- Fixed end of a swing: a buffer on a moving forearm strikes this piece on the side of a boom.
- Datum: outer face of the boom's side plate, which is 10 mm thick.
- Buffer: a round head of 36 mm with a 1 mm chamfer, which leaves a flat face of 34 mm; its axis is 10 mm above the datum and parallel to it.
- Edge of the side plate: 6 to 10 mm behind the plane in which the buffer's face is stopped, since the buffer's head reaches 8 mm below the datum.
- Load: up to 22 kN along that axis, whenever the arm is driven onto its stop.
- Room: a reinforcing plate lies 29 mm to one side of the buffer's axis.
- It should be replaceable on site when its face is worn, and return to the same place.
- Indoors, with scale about.
- 24 a year.

A block of flat bar does this: 80 × 42 × 20 mm, struck on its end. At 20 mm thick its middle lies on the buffer's axis, and 42 mm covers the buffer's width while staying clear of the reinforcing plate. The contact is about 640 mm², so 22 kN gives 34 MPa. C45 resists hammering better than structural steel and needs no hardening for that.

It is screwed on so that it can be changed. Four M8 screws sit in counterbores and only clamp. Two 8 mm spring pins in reamed holes take the blow and fix the place: 11 kN each, where such a pin bears about 21 kN in single shear. The first screws have their axes 28 mm behind the struck face, so 20 mm of solid steel is left where it wears. Only 5 mm of that may be used up before the block is changed: the side plate's edge begins 6 mm behind the struck face, and the buffer's head would strike it next. The ends are plain saw cuts.

The part in CadQuery (millimetres):

```python
"""Stop plate."""

import cadquery as cq

CLEAR = {4: 4.5, 5: 5.5, 6: 6.6, 8: 9, 10: 11, 12: 13.5}
SUNK = {4: 8, 5: 10, 6: 11, 8: 15, 10: 18, 12: 20}
STOP_LENGTH, STOP_WIDTH, STOP_THICK = 80, 42, 20
STOP_SCREWS = [(x, y) for x in (28, 66) for y in (-11, 11)]
STOP_DOWELS = [(47, -11), (47, 11)]

plate = (
    cq.Workplane("XY")
    .box(STOP_LENGTH, STOP_WIDTH, STOP_THICK, centered=(False, True, False))
    .faces(">Z")
    .workplane(origin=(0, 0, STOP_THICK))
    .pushPoints(STOP_SCREWS)
    .cboreHole(CLEAR[8], SUNK[8], 9)
    .faces(">Z")
    .workplane(origin=(0, 0, STOP_THICK))
    .pushPoints(STOP_DOWELS)
    .hole(8)
)

result = plate
```
